Six rectifiers, each 69 wide and 40 high, slide side by side into a flat steel shelf at 71 mm pitch. Design what stands between them: five a shelf, 2,500 a year.

Heights are from the shelf's underside, depths from its front. Floor and lid are 1.2 mm sheet, 44.7 mm over both. Along each divider they have inward ribs, 0.6 high and hollow outside, so 41.1 mm is clear between them. The ribs have slots 1.4 x 36.4, centred at depths of 45, 200, 355 and 510. Nothing may stand out beyond floor or lid, as neighbours slide past.

A bulkhead 2 mm thick crosses at depth 555, from the floor to a height of 30.35; the dividers go in after it, from above. Behind it, a loose cover with its underside at 41.5 starts at depth 560 and needs its front edge held up. The rectifier's latch wants an opening 8 long and 12 high, centred at depth 22 and mid-height.

Width is tight: 71 mm of pitch less a 69 mm rectifier leaves 2. Sheet of 1.2 mm keeps the bays 69.8 mm clear. The part is flat, so it is laser-cut from galvanised steel and never sees the brake.

Four tabs above and four below stand in the slots of lid and floor. The end ones are longer and are staked over, which ties floor and lid together without screws. Their heads, 2.4 wide and 0.5 high, lie in the 0.6 mm hollows of the ribs.

At the back the divider runs on as a leg, 16 mm past the bulkhead's front. A slot 2.2 mm wide, open at the bottom, lets it drop over the bulkhead. The leg stands on the floor and its top is at 41.5, so it props the cover's front edge. The latch opening near the front serves the rectifier beside it.

The part in CadQuery (millimetres):

```python
"""Divider. The shelf's front is at Y = 195; Z = 0 is the shelf's mid-height, 22.35 above its underside."""

import cadquery as cq

SIDES = (-1, 1)
OU = 48
FRONT = 195  # the cable zone lies before it
SHEET = 1.2
GEAR_H = OU - 3.3
BEND = 2 * SHEET
BULKHEAD = FRONT + 555
TAB_L, TAB_YS = 36, [FRONT + 45 + k * 155 for k in range(4)]
TAB_SLOT, TAB_HEAD = SHEET + 0.2, (2.4, 0.5)
RUNNER = (6, 530, 0.6)  # ribs in floor and lid guide the rectifiers, and sink the tabs' heads
REAR_H = 41.5
CORE = (SHEET + REAR_H) / 2  # midway between the floor and the loose cover
BULKHEAD_T = 2
BULKHEAD_H = CORE + 9
BULKHEAD_PLAY = 0.2
DIVIDER_LEG = 16


def sheet(y, z):
    """A rectangle of sheet about the YZ plane, between two heights and two depths."""
    return (
        cq.Workplane("YZ")
        .moveTo(y[0], z[0])
        .rect(y[1] - y[0], z[1] - z[0], centered=False)
        .extrude(SHEET / 2, both=True)
    )


PARTITION_H = GEAR_H - 2 * (SHEET + RUNNER[2])


def partition(start, staked):
    """A bay's side about its mid-height, with tabs for floor and lid; the end ones, once staked, fill their slots under a head."""
    body = sheet((start, BULKHEAD), (-PARTITION_H / 2, PARTITION_H / 2))
    swaged = [(TAB_SLOT, SHEET), TAB_HEAD]
    end_tab = swaged if staked else [(SHEET, sum(w * h for w, h in swaged) / SHEET)]
    for ys, tab in ((TAB_YS[1:-1], [(SHEET, SHEET)]), (TAB_YS[::3], end_tab)):
        for k, (w, h) in enumerate(tab):
            for s in SIDES:
                body = body.union(
                    cq.Workplane("XY", origin=(0, 0, s * (PARTITION_H / 2 + k * SHEET)))
                    .pushPoints([(0, y) for y in ys])
                    .rect(w, TAB_L)
                    .extrude(s * h)
                )
    latch_seat = cq.Workplane("YZ").center(FRONT + 22, 0).rect(8, 12).extrude(4, both=True)
    return body.cut(latch_seat)  # the rectifier's latch seat


staked = True

mid = GEAR_H / 2
divider = (
    partition(FRONT + BEND, staked)
    # A leg straddles the bulkhead, and carries the cover's front edge
    .union(sheet((BULKHEAD, BULKHEAD + DIVIDER_LEG), (SHEET - mid, REAR_H - mid)))
    .cut(sheet((BULKHEAD, BULKHEAD + BULKHEAD_T + BULKHEAD_PLAY), (-mid, BULKHEAD_H - mid)))
)

result = divider
```
